Please design the floor of an outdoor cabinet. It fits inside walls and sills whose inner faces are 597.6 mm apart both ways, with its top 90 mm above the pad. From the centre, x to the front and y to the side:

- Cables rise through a 250 by 410 mm gland plate, centred, on gasket foam. Its glands and locknuts lie within 160 by 260 mm.
- Ten M5 press-in studs hold the plate: at x ±112.5 with y ±64.2 and ±192.5, and at x 0 with y ±192.5.
- The pad's M12 anchors are at x ±160, y ±253.8. A drill bit and socket must reach them from above; 35 mm grommets are stocked.
- Door stays pull 650 N on pads at (267, 115) and (−267, −115), which are also tied to the sills.

Condensation must drain, yet a 2.5 mm probe must not enter. Volume is 2,000 a year.

The pan is a shallow tray in 1.2 mm galvanised steel, its four edges folded down 20 mm. The edges give a lap for welding to walls and sills and stiffen the sheet where the stays pull.

The cable opening is 200 by 360 mm with 10 mm corner radii. It clears the glands and locknuts all round and leaves a 25 mm rim under the gland plate for the foam. The stud holes run along the middle of that rim.

Four 35 mm holes stand directly over the anchors, so bit and socket go straight down, outside the cable area. Grommets close them afterwards.

Near the corners are four drain slots, 20 by 2 mm: condensation leaves, and the 2.5 mm probe can't pass them. A plain notch between two edges would let it in at the corners: it leaves a gap 2.7 mm square against the walls, 0.2 mm too wide. So below their bends the edges run on 0.7 mm into each notch, and end 2 mm from the adjoining wall. That stops the probe, and clears the 1.5 mm inside bends in the walls' corners.

With this many holes and no formed features, the blank is laser cut and then folded on the brake. It is powder coated with the welded body.

The model, in FreeCAD:

```python
"""Floor pan, drawn upside down: its top lies on z = 0 and its edges point up."""

import math

import FreeCAD as App
import Part
from FreeCAD import Vector

T, R = 1.21, 1.5  # shell, 18 gauge
BEND = R + T
DEPTH = 600
WIDTH = 600
INNER_X, INNER_Y = DEPTH / 2 - T, WIDTH / 2 - T
SLOT_L, SLOT_W = 20, 2  # keeps out a 2.5 mm probe (IP3X)
PAN_EDGE = 20
CORNER_GAP = 2  # from an edge's end to the adjoining wall: stops the probe too
DRAINS = (540, 480, 2, 2)  # two pitches and two counts
BASE_W = 90
ANCHOR_PITCH = 320
ACCESS_D = 35
BASE_Y = INNER_Y - BASE_W / 2
ANCHORS = (ANCHOR_PITCH, 2 * BASE_Y, 2, 2)
ENTRY_X, ENTRY_Y, ENTRY_R, GLAND_RIM = 200, 360, 10, 25  # cable entry
M5_STUD = 5
GLAND_STUDS = [
    (x * (ENTRY_X + GLAND_RIM) / 2, y * (ENTRY_Y + GLAND_RIM) / 6)
    for x in (-1, 1)
    for y in (-3, -1, 1, 3)
] + [(0, y * (ENTRY_Y + GLAND_RIM) / 2) for y in (-1, 1)]


def u_line(x, leg, bend, r):
    """Edges of one U line in the XZ plane, bent with radius r about z = bend."""
    c, d = x - r, r * math.sqrt(0.5)
    z = bend - r
    left, right = Vector(-x, 0, bend), Vector(x, 0, bend)
    back_left, back_right = Vector(-c, 0, z), Vector(c, 0, z)
    return [
        Part.LineSegment(Vector(-x, 0, leg), left).toShape(),
        Part.Arc(left, Vector(-c - d, 0, bend - d), back_left).toShape(),
        Part.LineSegment(back_left, back_right).toShape(),
        Part.Arc(back_right, Vector(c + d, 0, bend - d), right).toShape(),
        Part.LineSegment(right, Vector(x, 0, leg)).toShape(),
    ]


def channel(width, leg, length, t=T, r=R):
    """U section by its outside sizes, centred along y: its back lies on z = 0."""
    x, bend = width / 2, r + t
    outside = u_line(x, leg, bend, bend)
    inside = u_line(x - t, leg, bend, r)
    left, right = [
        Part.LineSegment(
            Vector(side * x, 0, leg), Vector(side * (x - t), 0, leg)
        ).toShape()
        for side in (-1, 1)
    ]
    section = Part.Face(Part.Wire(outside + [right] + inside[::-1] + [left]))
    section.translate(Vector(0, -length / 2, 0))
    return section.extrude(Vector(0, length, 0))


def tray(length, width, edge):
    """Sheet with four edges folded up and its corners notched."""
    sides = channel(length, edge, width - 2 * BEND)
    ends = channel(width, edge, length - 2 * BEND).rotated(
        Vector(0, 0, 0), Vector(0, 0, 1), 90
    )
    # Beyond their bends the edges run on into the notches
    x, y = length / 2, width / 2
    side_edges = [
        Part.makeBox(
            T, width - 2 * CORNER_GAP, edge - BEND, Vector(x0, CORNER_GAP - y, BEND)
        )
        for x0 in (-x, x - T)
    ]
    end_edges = [
        Part.makeBox(
            length - 2 * CORNER_GAP, T, edge - BEND, Vector(CORNER_GAP - x, y0, BEND)
        )
        for y0 in (-y, y - T)
    ]
    return sides.multiFuse([ends] + side_edges + end_edges).removeSplitter()


def grid(pitch_x, pitch_y, count_x, count_y):
    """Points of a rectangular array centred on the origin."""
    return [
        ((i - (count_x - 1) / 2) * pitch_x, (j - (count_y - 1) / 2) * pitch_y)
        for i in range(count_x)
        for j in range(count_y)
    ]


def slot(length, width):
    """Round-ended slot along x, as deep as the sheet."""
    r = width / 2
    c = length / 2 - r
    a, b = Vector(-c, -r, 0), Vector(c, -r, 0)
    d, e = Vector(c, r, 0), Vector(-c, r, 0)
    outline = Part.Wire(
        [
            Part.LineSegment(a, b).toShape(),
            Part.Arc(b, Vector(c + r, 0, 0), d).toShape(),
            Part.LineSegment(d, e).toShape(),
            Part.Arc(e, Vector(-c - r, 0, 0), a).toShape(),
        ]
    )
    return Part.Face(outline).extrude(Vector(0, 0, T))


entry = Part.makeBox(ENTRY_X, ENTRY_Y, T, Vector(-ENTRY_X / 2, -ENTRY_Y / 2, 0))
entry = entry.makeFillet(
    ENTRY_R, [e for e in entry.Edges if e.BoundBox.ZLength > T / 2]
)

studs = [Part.makeCylinder(M5_STUD / 2, T, Vector(x, y, 0)) for x, y in GLAND_STUDS]
drains = [slot(SLOT_L, SLOT_W).translated(Vector(x, y, 0)) for x, y in grid(*DRAINS)]
anchors = [
    Part.makeCylinder(ACCESS_D / 2, T, Vector(x, y, 0)) for x, y in grid(*ANCHORS)
]

result = tray(2 * INNER_X, 2 * INNER_Y, PAN_EDGE).cut(
    [entry] + studs + drains + anchors
)
Part.show(result)
```
